This part closes the front of a stepper motor, carries its front bearing and is the face by which the motor is bolted on, 2,500 times a year. Taking the stator's front face as zero and forward as positive, the mounting face lies at 9 mm and is NEMA 23 (5 mm holes on a 47.14 mm square for M4 screws put in from behind, pilot 38.1 x 1.6 mm), and a 608 bearing, 22 mm outside, lies from -0.5 to 6.5 mm and is pushed forward with 30 N. The shaft in it is 8 mm thick up to 7 mm and 6.35 mm beyond, and comes out through the cap. The stator is 56.4 mm square, its corners notched to 19.2 mm from the centre lines (inside radius 4.4 mm) for the M4 screws and their key, with a 35.5 mm bore that must centre the cap, its winding insulator stands 5.1 mm forward between diameters of 37.8 and 50.4 mm, and four M3 tie screws at ±16.3, ±25 mm have heads 6 mm wide and 2.4 mm high that may not stand above the mounting face.

The die parts at the back of a full square flange, 5 mm thick. Behind it the body follows the stator's notched corners, so the M4 screws and their key get in. A380 die casts this shape, and the room for the winding comes with it: 52 mm wide and 5.5 mm deep, 0.4 mm more than the insulator needs.

The cap is then machined from both sides. At the back, a boss of 35.47 mm and 1.5 mm long fits the stator's bore, so the bearing is centred on the same surface as the rotor's gap. The bearing seat is 22.01 mm, with its floor at 6.5 mm to take the 30 N. A relief of 17 mm behind that floor keeps it off the inner ring.

The tie screws' heads lie in notches 2.6 mm deep, 0.2 mm below the face. The notches are open to the edge.

The part in CadQuery (millimetres):

```python
"""Front cap."""

import math
import cadquery as cq

NEMA_PITCH = 47.14
NEMA_HOLE = 5
NEMA_PILOT = 38.1
NEMA_PILOT_H = 1.6
NEMA_HOLES = [(sx * NEMA_PITCH / 2, sy * NEMA_PITCH / 2) for sx, sy in ((1, 1), (-1, 1), (-1, -1), (1, -1))]
LEAD_IN = 0.3  # chamfer on the bearing seat, the boss and the pilot
M3_CLEAR = 3.4
SEAT_FIT = 0.01  # the bearing seat is so much wider than the bearing
MOTOR_SQ = 56.4
MOTOR_NOTCH = 19.2  # from the axis to the walls of the corner notches
MOTOR_NOTCH_R = 4.4
MOTOR_BEVEL, MOTOR_BEVEL_R = 2, 1.2
FRONT_CAP_L = 9
MOTOR_FLANGE_T, MOTOR_FLANGE_R = 5, 4
CAP_DRAFT = 1.5
CORE_DRAFT = 3
CAP_FILLET = 0.8
FRONT_ROOM_D, FRONT_ROOM_DEPTH = 52, 5.5
BOSS_D, BOSS_H, BOSS_PLAY = 36.2, 1.5, 0.03  # the bearing boss centres the cap in the stator's bore
SEAT_RELIEF_D, SEAT_RELIEF_H, CAP_HOLE = 17, 0.6, 8.5
TIE_X = 16.3
TIE_Y = 25
TIE_HOLES = [(sx * TIE_X, sy * TIE_Y) for sx, sy in ((1, 1), (-1, 1), (-1, -1), (1, -1))]
TIE_NOTCH_W, TIE_NOTCH_DEPTH = 6.4, 2.6
STATOR_BORE = 35.5
MOTOR_SEAT, MOTOR_BEARING_W = 22, 7  # 608
X_STACK_FRONT = -FRONT_CAP_L
X_FRONT_BEARING = X_STACK_FRONT - 0.5
FRONT_SEAT_FLOOR = X_FRONT_BEARING + MOTOR_BEARING_W - X_STACK_FRONT


def slope(degrees):
    return math.tan(math.radians(degrees))


def turned(*points):
    """A half section from (diameter, z) points, revolved about z."""
    section = cq.Workplane("XZ").polyline([(d / 2, z) for d, z in points]).close()
    return section.revolve(360, (0, 0, 0), (0, 1, 0))


def motor_outline(inset=0):
    """The motor's square with its four corner notches, which let a key reach the flange screws."""
    side = MOTOR_SQ / 2 - inset
    wall = MOTOR_NOTCH - inset
    bevel = MOTOR_BEVEL - (2 - math.sqrt(2)) * inset
    corner = [(side, wall - bevel), (side - bevel, wall), (wall, wall), (wall, side - bevel), (wall - bevel, side)]
    points = (
        corner
        + [(-y, x) for x, y in corner]
        + [(-x, -y) for x, y in corner]
        + [(y, -x) for x, y in corner]
    )
    return (
        cq.Sketch()
        .polygon(points + points[:1])
        .vertices()
        .filter(lambda v: max(abs(v.X), abs(v.Y)) < wall + 0.01)
        .fillet(MOTOR_NOTCH_R + inset)
        .reset()
        .vertices()
        .filter(lambda v: max(abs(v.X), abs(v.Y)) > side - bevel - 0.01)
        .fillet(MOTOR_BEVEL_R - inset)
        .reset()
    )


def drafted_outline(wide_at, narrow_at):
    """The motor's outline between two heights, with the die's draft."""
    narrow = motor_outline(abs(narrow_at - wide_at) * slope(CAP_DRAFT))
    wide = motor_outline()
    return (
        cq.Workplane("XY")
        .placeSketch(
            narrow.moved(cq.Location(cq.Vector(0, 0, narrow_at))),
            wide.moved(cq.Location(cq.Vector(0, 0, wide_at))),
        )
        .loft(ruled=True)
    )


def winding_room(d, depth):
    """The ring-shaped room in a cap, between its wall and its bearing boss."""
    lean = 2 * depth * slope(CORE_DRAFT)
    room = turned((BOSS_D, 0), (d, 0), (d - lean, depth), (BOSS_D + lean, depth))
    return room.faces(">Z").edges().fillet(CAP_FILLET)


def cap_pilot():
    d = STATOR_BORE - BOSS_PLAY
    return turned((0, 0), (d, 0), (d, LEAD_IN - BOSS_H), (d - 2 * LEAD_IN, -BOSS_H), (0, -BOSS_H))


def cap_bore(floor, end):
    """Seat for a 608 bearing; only its outer ring touches the floor."""
    seat = MOTOR_SEAT + SEAT_FIT
    return turned((0, -BOSS_H), (seat + 2 * LEAD_IN, -BOSS_H), (seat, LEAD_IN - BOSS_H), (seat, floor), (SEAT_RELIEF_D, floor),
                  (SEAT_RELIEF_D, floor + SEAT_RELIEF_H), (CAP_HOLE, floor + SEAT_RELIEF_H), (CAP_HOLE, end), (0, end))


def front_cap_shell():
    """The faces of the front cap that stay as cast; the die parts at the back of the flange."""
    back = FRONT_CAP_L - MOTOR_FLANGE_T
    flange = cq.Sketch().rect(MOTOR_SQ, MOTOR_SQ).vertices().fillet(MOTOR_FLANGE_R).reset()
    return (
        cq.Workplane("XY", origin=(0, 0, back))
        .placeSketch(flange)
        .extrude(MOTOR_FLANGE_T, taper=CAP_DRAFT)
        .union(drafted_outline(back, 0))
        .cut(winding_room(FRONT_ROOM_D, FRONT_ROOM_DEPTH))
    )


top = FRONT_CAP_L + NEMA_PILOT_H
cap = (
    front_cap_shell()
    .union(cap_pilot())
    .union(turned((0, FRONT_CAP_L), (NEMA_PILOT, FRONT_CAP_L), (NEMA_PILOT, top - LEAD_IN), (NEMA_PILOT - 2 * LEAD_IN, top), (0, top)))
    .cut(cap_bore(FRONT_SEAT_FLOOR, top))
)
cap = (
    cap.copyWorkplane(cq.Workplane("XY", origin=(0, 0, FRONT_CAP_L)))
    .pushPoints(NEMA_HOLES)
    .hole(NEMA_HOLE, MOTOR_FLANGE_T)
    .pushPoints(TIE_HOLES)
    .hole(M3_CLEAR)
    # the tie screws' heads lie in notches that are open to the edge
    .pushPoints([(x, y + math.copysign(TIE_NOTCH_W / 2, y)) for x, y in TIE_HOLES])
    .slot2D(2 * TIE_NOTCH_W, TIE_NOTCH_W, 90)
    .cutBlind(-TIE_NOTCH_DEPTH)
)

result = cap
```
